Cross slats on a pair of endless chains dip into water, pick up floating oil and carry it to a squeezing roller.

Interfaces, from the middle of the slat:
- It is fixed to a flat steel lug on each chain, at a 4.2 mm hole 87.3 mm from the middle. The lugs reach from 81 to 94.5 mm.
- Slats follow each other every 25.4 mm.
- The lugs' outer faces lie 8.9 mm outside the chain's pitch line. At the squeezing roller the chains bend backward, with the slats on the inside of the curve, pins on a radius of 44.6 mm. Neighbouring slats mustn't touch there.
- A soft roller presses the outer face, and a hard one supports the back between the lugs.
- The surface should take oil rather than water.
- 515 a year.

Polypropylene takes oil and sheds water, needs no coating and is cheap enough for 515 a year. Each slat is a plain strip with two holes, so it is cut flat by laser with nothing more to do.

The backward bend sets the width. There the slats' outer faces lie only about 32 mm from the centre of the curve, and each has 32.7 degrees to itself. That allows 2 x 32.27 x tan 16.36° = 18.9 mm. I take 18 mm, which leaves 0.9 mm between neighbours. On a straight run the gap is 7.4 mm, so water can fall through.

The length is 188 mm. Each end stops 0.5 mm inside its lug's edge, with 6.7 mm of material beyond the hole's centre.

At 3 mm the strip is stiff enough to span the chains. The rollers squeeze it from both sides, so they don't have to be resisted in bending.

The model, in CadQuery:

```python
"""Slat."""

import cadquery as cq

PORT, STARBOARD = 1, -1
SIDES = {STARBOARD: "Starboard", PORT: "Port"}
LUG_HOLE_Y = 12.7
CHAIN_Y = 100
SLAT = (18, 188, 3)
RIVET_HOLE = 4.2

SLAT_RIVETS = [(0, side * (CHAIN_Y - LUG_HOLE_Y)) for side in SIDES]

result = (
    cq.Workplane("XY")
    .rect(*SLAT[:2])
    .pushPoints(SLAT_RIVETS)
    .circle(RIVET_HOLE / 2)
    .extrude(SLAT[2])
)
```
